The front axle of a tracked robot slides in a slot to tension the belt. Water must not enter the hull there, whatever the setting.

Datum: axle centre, heights from the wall's outer face.
- Wall slot: 26.3 × 12.3 mm, corners of 2.5 mm radius. Its centre lies from 5 mm ahead of the axle to 5 mm behind it as the axle slides.
- Axle: shank 15.9 mm across; its flange, 30 across and 4 thick, clamps this part to the wall.
- Turning screw heads pass 12 mm from the wall, so 8 mm is free under the flange.
- An M5 jack screw, 5 mm off the wall, pushes the rim forward from a point 27 mm behind the axle, with about 300 N.
- Wheel load: 780 N, 48 mm out from the wall.
- Mud, rain and hosing.
- Needed: 40 a year.

Two leak paths need closing: the slot, and the gap round the shank. One round plate that moves with the axle closes both. It is turned from 6061-T6 bar, because every feature is concentric except the slot it covers.

The slot's farthest corner comes 18.6 mm from the axle. The groove in the wall face starts at 22 mm radius, so its O-ring, 44 × 2 mm, always surrounds the slot. The groove is 2.5 wide and 1.55 deep. At the other face, a recess 20 across and 1.15 deep holds a 16 × 1.5 mm O-ring against shank and flange.

The plate is 54 mm across, which puts its rim at the jack screw and spreads the wheel's tilting load wider than the 30 mm flange would. At 6 mm thick it covers the screw's axis and stays within the 8 mm allowed. The 16 mm bore locates on the shank.

CAD program (CadQuery, mm):

```python
"""Axle seal plate."""

import cadquery as cq

GLANDS = {1.5: (2, 1.15), 2: (2.5, 1.55)}  # width and depth of a face groove, by the O-ring's cord
AXLE_SHANK_D = 16
SEAL_PLATE_D = 54
AXLE_PLATE_T = 6
WALL_O_RING = (44, 2)
AXLE_O_RING = (AXLE_SHANK_D, 1.5)


def gland_d(o_ring):
    """The outside of an O-ring's groove."""
    return o_ring[0] + 2 * GLANDS[o_ring[1]][0]


plate = (
    cq.Workplane("XY")
    .circle(SEAL_PLATE_D / 2)
    .extrude(AXLE_PLATE_T)
    .faces(">Z")
    .workplane()
    .cboreHole(AXLE_SHANK_D, gland_d(AXLE_O_RING), GLANDS[AXLE_O_RING[1]][1])
    .faces("<Z")
    .workplane()
    .circle(gland_d(WALL_O_RING) / 2)
    .circle(WALL_O_RING[0] / 2)
    .cutBlind(-GLANDS[WALL_O_RING[1]][1])
)

result = plate
```
